Beneath each cylinder of a small two-stroke hangs a silencer that would scorch the air filter inboard of it and, on one side, the petrol hose. With the centre of the 20 mm exhaust port on the engine's lower face as datum, the silencer's flange measures 56 mm fore and aft by 40 mm across, with M5 screws 20 mm before and behind the port. Its canister is 58 mm wide, runs from 72 mm on one side of the port to 62 mm on the other, and ends 73 mm below the face. The hose's near flank hangs 42 mm inboard. The exhaust gaskets are 1 mm thick when tightened. The engine shakes constantly; 200 shields are needed a year, for left and right cylinders.

The shield needs no fixing of its own if its foot is clamped in the exhaust joint. The foot then sees the full heat of the flange, where a thin aluminium sheet would soften, so I use 304 stainless. At 1 mm it adds little to the joint.

It is a laser-cut blank with one fold. The foot is 56 mm wide, with a 21 mm port hole and two 5.5 mm screw holes. The wall stands 32 mm from the port's axis: 3 mm off the canister and about 9 mm from the hose.

At 150 mm long and 78 mm deep, the wall covers the whole canister and reaches about 6 mm below it. Only the 56 mm at the foot is folded. The wider wings begin 4 mm beyond the bend, so the bend doesn't tear into them. Their free corners are rounded to 10 mm. The two inner corners, where the wings meet the neck, have a 3 mm radius, which ends 1 mm short of the bend. If they were sharp, the engine's constant shaking would start cracks there, which could cost the petrol hose its shield.

The piece is symmetrical fore and aft of the port, so one blank serves both cylinders.

The model, in build123d:

```python
"""Heat shield."""

from functools import cache
from build123d import *

CLEAR = {3: 3.4, 4: 4.5, 5: 5.5, 6: 6.6, 8: 9}
SILENCER_SCREWS = (-20, 20)
SHIELD_T, SHIELD_FOOT, SHIELD_BEND, SHIELD_HALF, SHIELD_H = 1, 28, -31, 75, 78
CUT = Mode.SUBTRACT


def holes(points, d, z0, z1, mode=CUT):
    add([Solid.make_cylinder(d / 2, abs(z1 - z0), Plane((x, y, min(z0, z1)))) for x, y in points], mode=mode)


def brick(x0, x1, y0, y1, z0, z1, r=0, inset=0):
    """A block between these faces, with all edges rounded; inset gives the same shape a wall further in."""
    solid = Solid.make_box(x1 - x0 - 2 * inset, y1 - y0 - 2 * inset, z1 - z0 - 2 * inset, Plane((x0 + inset, y0 + inset, z0 + inset)))
    return solid.fillet(r - inset, solid.edges()) if r else solid


def outline(points, r=0, plane=Plane.XY):
    """A sketch of one polygon with rounded corners."""
    with BuildSketch(plane) as sketch:
        with BuildLine():
            Polyline(points, close=True)
        make_face()
        if r:
            fillet(sketch.vertices(), r)
    return sketch.sketch


def bend(x0, x1, y, z, t, quadrant):
    """A right-angled bend along x about (y, z), with an inner radius of one thickness."""
    sy, sz = quadrant
    ring = Solid.make_cylinder(2 * t, x1 - x0, Plane((x0, y, z), z_dir=(1, 0, 0))).cut(Solid.make_cylinder(t, x1 - x0, Plane((x0, y, z), z_dir=(1, 0, 0))))
    return ring & brick(x0, x1, *sorted((y, y + sy * 2 * t)), *sorted((z, z + sz * 2 * t)))


def shield_wall():
    """The heat shield's upright, in x and height over its foot's underside."""
    side = [(SHIELD_FOOT, 2 * SHIELD_T), (SHIELD_FOOT, 6), (SHIELD_HALF, 6), (SHIELD_HALF, SHIELD_H)]
    with BuildSketch() as wall:
        add(outline(side + [(-x, z) for x, z in reversed(side)]))
        fillet([v for v in vertices() if abs(v.X) == SHIELD_HALF], 10)
        fillet([v for v in vertices() if abs(abs(v.X) - SHIELD_FOOT) < 0.01 and v.Y > 5], 3)  # the inner corners, where shaking would start cracks
    return wall.sketch


@cache
def make_heat_shield():
    """Clamped between two gaskets under a silencer's flange, it keeps that one's glow off air filter and fuel hose.

    Drawn upside down: z = 0 is the foot's face toward the engine, one gasket (1 mm) below the engine's face, and z points down.
    The port's axis is at x = y = 0; x runs fore and aft, and -y points inboard.
    """
    with BuildPart() as shield:
        add(brick(-SHIELD_FOOT, SHIELD_FOOT, SHIELD_BEND, 20, 0, SHIELD_T))
        add(bend(-SHIELD_FOOT, SHIELD_FOOT, SHIELD_BEND, 2 * SHIELD_T, SHIELD_T, (-1, -1)))
        extrude(Plane.XZ.offset(SHIELD_T - SHIELD_BEND) * shield_wall(), SHIELD_T, dir=(0, -1, 0))
        holes([(x, 0) for x in SILENCER_SCREWS], CLEAR[5], 0, SHIELD_T)
        holes([(0, 0)], EXHAUST_PORT + 1, 0, SHIELD_T)
    return shield.part


EXHAUST_PORT = 20

result = make_heat_shield()
```
